A plug-in module sits on top of a training quadcopter. This piece carries it, covers its adapter board and is held on the shell. Datum: floor z = 0, middle of the craft, nose to -y; module centre at y = -1.9; mm.

- Shell: flat at z = 32.5, with a lip 1.2 high, 1.65 inside this half plan: (0,-27.8) (14.85,-18.7) (16.5,-15.7) (16.5,11.2) (14.85,14.2) (8,18). Hatch 22.6 x 20 about the module centre; roof underside at z = 31.
- Module: 26.5 square, stands at z = 42. Two screw heads, 3 wide, project below it 18.4 apart across the craft. A low moulding stub, 2.6 wide, sits at its centre. Two 4 mm holes in its base, 5.5 ahead of and behind the centre, leave room for this piece's own stub, which stands at the front one.
- Adapter board: 22 across the craft x 24.4, narrowed to 18.8 over its middle 15.6, about the module centre; top face at z = 37.1, two 1.6 x 5 screws from below, 6 either side and 3 ahead of the centre. Its socket strips, 20 x 2, stand 21 apart and reach z = 41.4.
- It must stay on while a 20-pin module is pulled off, yet come off by hand for service.
- 3,000 a year.

The snap hooks settle the material. Each barb must bend in by 0.7 mm to pass the hatch. With a 1.4 mm hook and 10.2 mm from roof to barb, the strain is 1.5 x 1.4 x 0.7 / 10.2² = 1.4 %, which PC bears repeatedly. The canopy is injection moulded with a 1.5 mm wall.

Four hooks hang from the roof, 4 mm wide there and narrower at the barb. The barbs' upper faces slope at 45 degrees. That takes up tolerance and lets a pull free the canopy: a pull bends the hooks only if friction is below the tangent of the slope, and PC on the PC-ABS shell has about 0.5. A slope of 15 degrees would lock, as tan 15° = 0.27. Each hook bends at 2,300 x 3.5 x 1.4³ x 0.7 / (4 x 10.2³) = 3.6 N, and the four let go at 4 x 3.6 x (0.5 + 1) / (1 - 0.5) = 43 N, against some 20 N for the module's 20 pins. Their release by hand is still to be tested. Windows above the barbs let the mould form them without slides, and the module hides these openings.

Two slots of 20.4 x 2.4 take the socket strips, so the module lies flat on the roof. Two 3.4 holes take its screw heads, and a well 0.6 deep clears its moulding stub. Two bosses hang to z = 37.1 for the adapter board. A sloping facet cuts back the prow.

CAD program (build123d, mm):

```python
"""Canopy."""

from math import radians, tan
from build123d import *

DRAFT = 1  # degrees, on moulded walls
RIB_DRAFT = 0.6  # on hooks and bosses
SHUT_DRAFT = 3  # on the windows' edges and the hooks' sides, where the mould's halves shut on each other
WALL, INSIDE_R = 1.5, 0.4  # wall; inside corners
ON_BASE = (Align.CENTER, Align.CENTER, Align.MIN)
SIDES = (1, -1)
PILOT_D = 1.25
BOSS_D = 3.6
SHELL_TOP = 32.5
HATCH_W = 22.6
CANOPY_TOP, CANOPY_EAVE, CANOPY_FLAT_X = 42, 39, 13.5
CANOPY_PLAN = [(0, -27.8), (14.85, -18.7), (16.5, -15.7), (16.5, 11.2), (14.85, 14.2), (8, 18)]
FACET_Y = -23.3  # top edge of the prow's facet
HOOK_X, HOOK_T, HOOK_W, HOOK_PITCH = HATCH_W / 2 - 0.1, 1.4, 4, 10.4  # the width at the roof
HOOK_BARB, HOOK_LAND, HOOK_LEAD, HOOK_WINDOW = 0.8, 0.3, 1.5, 1.1  # the window at the barb
HOOK_RAMP = HOOK_BARB * tan(radians(45))  # takes up the tolerances, and lets a pull free the hook
HOOK_CATCH = SHELL_TOP - WALL - HOOK_RAMP + 0.11  # the ramp just touches the hatch's edge, 0.1 outside the hook
MODULE_Y = -1.9
BASE_FLOOR = 1.4
MODULE_SCREW_PITCH = 18.4
HEAD_HOLE_D = 3.4
ROW_PITCH, PIN_PITCH, PINS = 21, 2, 10  # two strips of 2 mm pitch
STRIP_W, HEADER_H, STRIP_H, STRIP_PLAY = 2, 2, 4.3, 0.4
LIGHT_Z = CANOPY_TOP + BASE_FLOOR
SPRUE_ROOM_D, WELL_H, WELL_SLOPE = 4, 0.6, 60  # a well in the canopy and holes in the base clear each other's sprue stubs
ADAPTER_SCREWS = [(side * 6, -3) for side in SIDES]
ADAPTER_TOP = LIGHT_Z - HEADER_H - STRIP_H


def drafted(outline, z0, z1, angle=DRAFT):
    """The outline at height z0, drawn to z1 and narrowing on the way."""
    way = (0, 0, 1 if z1 > z0 else -1)
    with BuildPart() as prism:
        for face in outline.faces():
            with BuildPart() as one:
                extrude(Pos(0, 0, z0) * face, amount=abs(z1 - z0), dir=way)
                draft(one.faces().sort_by(Axis.Z)[1:-1], Plane((0, 0, z0), z_dir=way), angle)
    return prism.part


def taper(d, z0, z1, angle=RIB_DRAFT):
    """A boss or bore of diameter d at height z0 that narrows toward z1."""
    with BuildPart() as cone:
        with Locations(Plane((0, 0, z0), z_dir=(0, 0, 1 if z1 > z0 else -1))):
            Cone(d / 2, d / 2 - abs(z1 - z0) * tan(radians(angle)), abs(z1 - z0), align=ON_BASE)
    return cone.part


def symmetric(half):
    """The corners of a whole outline from those on its +x side."""
    return half + [(-x, y) for x, y in reversed(half) if x]


def bevel(start, end, sunk=0):
    """The plane through two points of a side or front view; its normal looks up and out."""
    along = (Vector(end) - Vector(start)).normalized()
    normal = (Vector(0, 0, 1) - along * along.Z).normalized()
    return Plane(Vector(start) - normal * sunk, z_dir=normal)


def canopy_outline(wall=0):
    with BuildSketch() as outline:
        Polygon(*symmetric(CANOPY_PLAN), align=None)
        if wall:
            offset(amount=-wall, kind=Kind.INTERSECTION)
    return outline.sketch


def canopy_form(wall=0):
    """The canopy's outside or, with a wall, the room in it."""
    eave_x = max(x for x, y in CANOPY_PLAN)
    with BuildPart() as form:
        add(drafted(canopy_outline(wall), SHELL_TOP, CANOPY_TOP - wall))
        split(bisect_by=bevel((0, FACET_Y, CANOPY_TOP), (0, CANOPY_PLAN[0][1], SHELL_TOP + 0.5), wall), keep=Keep.BOTTOM)
        for side in SIDES:
            split(bisect_by=bevel((side * CANOPY_FLAT_X, 0, CANOPY_TOP), (side * eave_x, 0, CANOPY_EAVE), wall), keep=Keep.BOTTOM)
    return form.part


def hook_blade(profile):
    """A side view drawn out to the width of a hook, which narrows downward."""
    with BuildPart() as blade:
        with BuildSketch(Plane.XZ):
            Polygon(*profile, align=None)
        extrude(amount=HOOK_W / 2, both=True)
        draft(blade.faces().filter_by(Axis.Y), Plane((0, 0, CANOPY_TOP), z_dir=(0, 0, -1)), SHUT_DRAFT)
    return blade.part


HOOK_LEAN = (CANOPY_TOP - HOOK_CATCH) * tan(radians(RIB_DRAFT))
HOOK_PLACES = [Location((0, MODULE_Y + end * HOOK_PITCH / 2, 0), (0, 0, turn)) for end in SIDES for turn in (0, 180)]


def hook_windows():
    """The room above each barb, which runs out through the roof under the light module."""
    lean = (CANOPY_TOP - HOOK_CATCH) * tan(radians(SHUT_DRAFT))
    with BuildPart() as windows:
        with Locations(*HOOK_PLACES):
            add(hook_blade([(HOOK_X, HOOK_CATCH + HOOK_RAMP), (HOOK_X + HOOK_BARB, HOOK_CATCH),
                            (HOOK_X + HOOK_WINDOW, HOOK_CATCH), (HOOK_X + HOOK_WINDOW + lean, CANOPY_TOP),
                            (HOOK_X - HOOK_LEAN, CANOPY_TOP)]))
    return windows.part


def strip_slots():
    with BuildSketch() as slots:
        with GridLocations(0, ROW_PITCH, 1, 2):
            Rectangle(PINS * PIN_PITCH + STRIP_PLAY, STRIP_W + STRIP_PLAY)
    return slots.sketch


def roof_well(wall=0):
    """The shallow dish under the light module or, with a wall, the swelling behind it."""
    rim = SPRUE_ROOM_D + 2 * (WELL_H * tan(radians(WELL_SLOPE)) + wall * tan(radians(90 - WELL_SLOPE) / 2))
    return taper(rim, CANOPY_TOP - wall, CANOPY_TOP - wall - WELL_H, WELL_SLOPE)


tip = HOOK_CATCH - HOOK_LAND - HOOK_LEAD
with BuildPart() as canopy:
    add(canopy_form())
    with BuildPart(mode=Mode.SUBTRACT) as room:
        add(canopy_form(WALL))
        fillet(room.edges().filter_by(lambda edge: edge.center().Z > SHELL_TOP + 0.01), INSIDE_R)
    with Locations(*HOOK_PLACES):
        add(hook_blade([(HOOK_X - HOOK_T + HOOK_LEAN, tip), (HOOK_X - 0.1, tip), (HOOK_X + HOOK_BARB, tip + HOOK_LEAD),
                        (HOOK_X + HOOK_BARB, HOOK_CATCH), (HOOK_X, HOOK_CATCH + HOOK_RAMP), (HOOK_X - HOOK_LEAN, CANOPY_TOP),
                        (HOOK_X - HOOK_T - HOOK_LEAN, CANOPY_TOP)]))
    add(hook_windows(), mode=Mode.SUBTRACT)
    with Locations((0, MODULE_Y, 0)):
        add(roof_well(WALL))
        add(roof_well(), mode=Mode.SUBTRACT)
        with Locations(*ADAPTER_SCREWS):
            add(taper(BOSS_D, CANOPY_TOP - WALL, ADAPTER_TOP))
            Hole(PILOT_D / 2)
    with BuildSketch(Plane((0, MODULE_Y, CANOPY_TOP))):
        add(strip_slots())
        with GridLocations(MODULE_SCREW_PITCH, 0, 2, 1):
            Circle(HEAD_HOLE_D / 2)  # the module's screw heads sit here
    extrude(amount=-WALL, mode=Mode.SUBTRACT)

result = canopy.part
```
